This part closes the right side of a robot's control cabinet and carries the hand controls.

Sizes are from the middle of the opening, x toward the door and y up.
- Opening between steel posts and rails: 490 wide, 760 high. The part stays in for good and stiffens the frame; it sees 3.3 kN of shear when the arm hits its stop.
- Stop button at (195, 300), coded socket at (195, 200), four brake release buttons at (105, 300), (55, 300), (5, 300) and (-45, 300). All need 22.5 mm cut-outs.
- Air filter at (160, -236): 125 mm square cut-out, 152 mm rim, clips made for 1.5 mm sheet.
- Oil mist and dust outside.
- 200 a year.

The filter's clips set the sheet at 1.5 mm, and that is enough: 3.3 kN over the 365 x 1.5 left beside the filter is about 6 MPa of shear. DC01 folds and welds well.

A flat sheet would buckle and drum, so I turn all four edges inward by 18 mm. The flanges spring into the opening, locate the panel and give a face to weld from inside, where no bead shows. The panel is 490 x 759.4, so there is 0.6 mm of play in height to get it in. The flanges stop 3 mm short of each corner, which lets all four fold on the brake without corner work. But this leaves a hole of about 3 x 3 mm into the cabinet at each corner, and the play leaves a slit of up to 0.6 mm along the top or bottom, which would let oil mist and dust in. So once the panel is welded in, I have the four corners filled with weld, and then the whole joint sealed from outside with a bead of paintable seam sealant, in the groove between bend and frame, before the cabinet is painted.

All cut-outs are made on the laser in the flat. The filter's rim ends 236 mm from the middle, and the bend begins at 242, so the rim seals on flat metal.

The part in CadQuery (millimetres):

```python
"""Control panel."""

import cadquery as cq

MOUNT_Z = 1160  # the cabinet's top

CAB_D, POST_D, PLATE_T = 650, 80, 20
SILL_Z = 290
OPEN_D = CAB_D - 2 * POST_D
HEAD_Z = MOUNT_Z - PLATE_T
FRONT_SILL_H = 60
FRONT_HEAD_H = 30
OPEN_FROM, OPEN_TO = SILL_Z + FRONT_SILL_H, HEAD_Z - FRONT_HEAD_H
SHEET, BEND_R = 1.5, 1.5

FLANGE_H = 18
FOLD_PLAY = 0.6
GRILLE_CUT = 125
SIDE_GRILLE_AT = (160, 494)
PANEL_Z, PANEL_H, PANEL_HOLE = (OPEN_FROM + OPEN_TO) / 2, OPEN_TO - OPEN_FROM, 22.5  # IEC 60947-5-1 cut-out
STOP_BUTTON_AT, INTERLOCK_AT, RELEASE_AT = (195, 300), (195, 200), [(105 - 50 * k, 300) for k in range(4)]

edge = BEND_R + SHEET


def channel(width, length, height):
    """A sheet along Y with its two long sides folded up; its outer face is z = 0."""
    inside = (
        cq.Workplane("XY", origin=(0, 0, SHEET))
        .box(width - 2 * SHEET, length, height - SHEET, centered=(True, True, False))
        .edges("|Y and <Z")
        .fillet(BEND_R)
    )
    return (
        cq.Workplane("XY")
        .box(width, length, height, centered=(True, True, False))
        .edges("|Y and <Z")
        .fillet(edge)
        .cut(inside)
    )


# Once it is welded in, its four corners are filled with weld and the joint is sealed all round, before the paint; weld and sealant are not drawn
a, b = OPEN_D, PANEL_H - FOLD_PLAY
sheet = channel(a, b - 2 * edge, FLANGE_H).union(
    channel(b, a - 2 * edge, FLANGE_H).rotate((0, 0, 0), (0, 0, 1), 90)
)
holes = (
    cq.Workplane("XY")
    .pushPoints([STOP_BUTTON_AT, INTERLOCK_AT, *RELEASE_AT])
    .circle(PANEL_HOLE / 2)
    .extrude(SHEET)
)
window = (
    cq.Workplane("XY")
    .center(SIDE_GRILLE_AT[0], SIDE_GRILLE_AT[1] - PANEL_Z)
    .rect(GRILLE_CUT, GRILLE_CUT)
    .extrude(SHEET)
)

result = sheet.cut(holes).cut(window)
```
